An encoder rides on the end of a motor shaft, and this part must stop its body from turning while letting it follow the shaft's 0.05 mm of runout and 0.3 mm of heat growth along the axis. From the shaft's centre, the body, 56 mm in diameter, has M3 threads 21 mm to the left and right, and the fixed end shield has M3 threads 38 mm above and below; the two faces are 1.4 mm apart, the shield's has a recess 60 mm across and 4.5 mm deep round the shaft, a 14 mm hub passes through the middle, and a chamber wall stands at 72 mm radius. Bearing drag and starting jerks come to about 0.05 N·m in a closed, warm, dry chamber, with 2,000 needed yearly.

The part must be stiff in one direction and soft in the others, which thin leaves can do. It is laser-cut flat from 0.4 mm hard 301 strip and passivated, with no bends.

A ring of 54 mm inside and 63 mm outside diameter floats between two pairs of leaves. One pair runs upright from the encoder's screws, the other level from the shield's, so each leaf lies along the direction of turning. Torque only pushes or pulls it lengthwise: 0.05/0.042 = 1.2 N on 0.4 mm², or 3 MPa.

Across the shaft, one pair or the other bends. With leaves 1 mm wide and 13.5 mm free, a pair has 2 × 12EI/L³ = 63 N/mm, so the runout costs about 3 N. Along the shaft both pairs bend in their thickness, and 0.3 mm takes about 1.5 N.

The 1.4 mm between the faces leaves 0.5 mm on either side of the strip for washers, so the leaves move freely. The screw heads are 2.4 mm high: those of the encoder's screws stand in the shield's recess, and those of the shield's screws stand outside the encoder's body.

The model, in FreeCAD:

```python
"""Encoder spring. A torque arm: a ring between two crossed pairs of leaves, stiff against turning and soft along and across the shaft."""

import FreeCAD as App
import Part
from FreeCAD import Vector

CLEAR = {3: 3.4, 4: 4.5, 5: 5.5, 6: 6.6, 8: 9}
SPRING_T = 0.4
SPRING_INNER_SCREW, SPRING_OUTER_SCREW = 21, 38
SPRING_SCREWS = [(0, -SPRING_OUTER_SCREW), (0, SPRING_OUTER_SCREW)]
SPRING_RING, SPRING_EAR, SPRING_LEAF, SPRING_REACH = (27, 31.5), 3.5, 1, 17

ring = Part.makeCylinder(SPRING_RING[1], SPRING_T).cut(Part.makeCylinder(SPRING_RING[0], SPRING_T))

inner_leaf = Part.makeBox(SPRING_LEAF, SPRING_REACH + 3, SPRING_T,
                          Vector(SPRING_INNER_SCREW - SPRING_LEAF / 2, 0, 0))
outer_leaf = Part.makeBox(SPRING_REACH + 3, SPRING_LEAF, SPRING_T,
                          Vector(-SPRING_REACH - 3, SPRING_OUTER_SCREW - SPRING_LEAF / 2, 0))
arm = Part.makeBox(4, 17, SPRING_T,
                   Vector(-SPRING_REACH - 4, SPRING_OUTER_SCREW + SPRING_LEAF / 2 - 17, 0))
leaves = [inner_leaf, outer_leaf, arm]
leaves += [s.rotated(Vector(0, 0, 0), Vector(0, 0, 1), 180) for s in leaves]

screws = [Vector(x, y, 0) for x, y in [*SPRING_SCREWS, (-SPRING_INNER_SCREW, 0), (SPRING_INNER_SCREW, 0)]]
ears = [Part.makeCylinder(SPRING_EAR, SPRING_T, p) for p in screws]
holes = [Part.makeCylinder(CLEAR[3] / 2, SPRING_T, p) for p in screws]

spring = ring.multiFuse(leaves + ears).cut(Part.makeCompound(holes)).removeSplitter()

result = spring
Part.show(result)
```
